Five cables hang in a free arch above a steered drive motor, held by one clamp on the chassis and one on the motor. The part is one half of such a clamp.

The cables lie side by side. From the middle one their places and diameters are:
- -44 mm: 7 mm
- -22, 0 and 22 mm: 10 mm each, motor phases
- 44 mm: 6 mm

Two M6 screws, 120 mm apart, pass through both halves into a steel bracket. The motor turns 90 degrees each way and moves 35 mm up and down, and none of that may reach the cable ends. Sheaths must not be cut or chafed. Each truck has two clamps, so 480 halves a year are needed, and a mechanic should not have to sort them.

Acetal is smooth and insulating, so it holds a sheath without chafing it. A moulding tool would hardly pay for such a plain bar, so the outline is milled from 20 mm plate, with the five half-round seats in the same set-up. A 5 mm cutter passes even the smallest seat, of 2.75 mm radius; a laser would leave the seats tapered and melted in acetal this thick. A corner-rounding cutter, whose tip fits the smallest seat, then rounds the seats' ends; the half is turned over once for the second face. The two 6.6 mm screw holes are drilled across.

Each seat is 0.5 mm smaller than its cable. Screwed shut, the halves squeeze the sheath over a length of 18 mm, and the arch's pull and twist end there. Both ends of every seat are rounded to 1 mm, because the moving arch bends the sheaths over them, and sharp edges could cut them. The rounding takes the other 2 mm of the half's height. Between neighbouring phases 12.5 mm of plastic remains.

The half is 140 long and 15 deep, which leaves 10.25 mm behind the largest seats. It is symmetric through its height. Flipped over, it therefore meets its twin with every seat opposite its match, although the outer cables differ. One shape serves as front and back of both clamps.

The model, in FreeCAD:

```python
"""Cable clamp. One half, parted on y = 0; screwed shut, two of them squeeze each cable's sheath."""

import FreeCAD as App
import Part
from FreeCAD import Vector

LOOP = {"brake": (-44, 7), "U": (-22, 10), "V": (0, 10), "W": (22, 10), "encoder": (44, 6)}  # cables to the drive unit: place in their clamps, diameter
CLAMP_L, CLAMP_T, CLAMP_H, CLAMP_SCREWS, CLAMP_GRIP, CLAMP_MOUTH_R = 140, 15, 20, 120, 0.5, 1
Y = Vector(0, 1, 0)
CLEAR = {3: 3.4, 4: 4.5, 5: 5.5, 6: 6.6, 8: 9, 10: 11, 12: 13.5, 16: 17.5}  # ISO 273, medium

half = Part.makeBox(CLAMP_L, CLAMP_T, CLAMP_H, Vector(-CLAMP_L / 2, 0, -CLAMP_H / 2))
seats = [Part.makeCylinder((d - CLAMP_GRIP) / 2, CLAMP_H, Vector(x, 0, -CLAMP_H / 2)) for x, d in LOOP.values()]
half = half.cut(seats)

mouths = [e for e in half.Edges if isinstance(e.Curve, Part.Circle)]
half = half.makeFillet(CLAMP_MOUTH_R, mouths)  # both ends of every seat, over which the arch bends the sheaths

screws = [Part.makeCylinder(CLEAR[6] / 2, CLAMP_T, Vector(x, 0, 0), Y) for x in (-CLAMP_SCREWS / 2, CLAMP_SCREWS / 2)]
half = half.cut(screws)

result = half
Part.show(result)
```
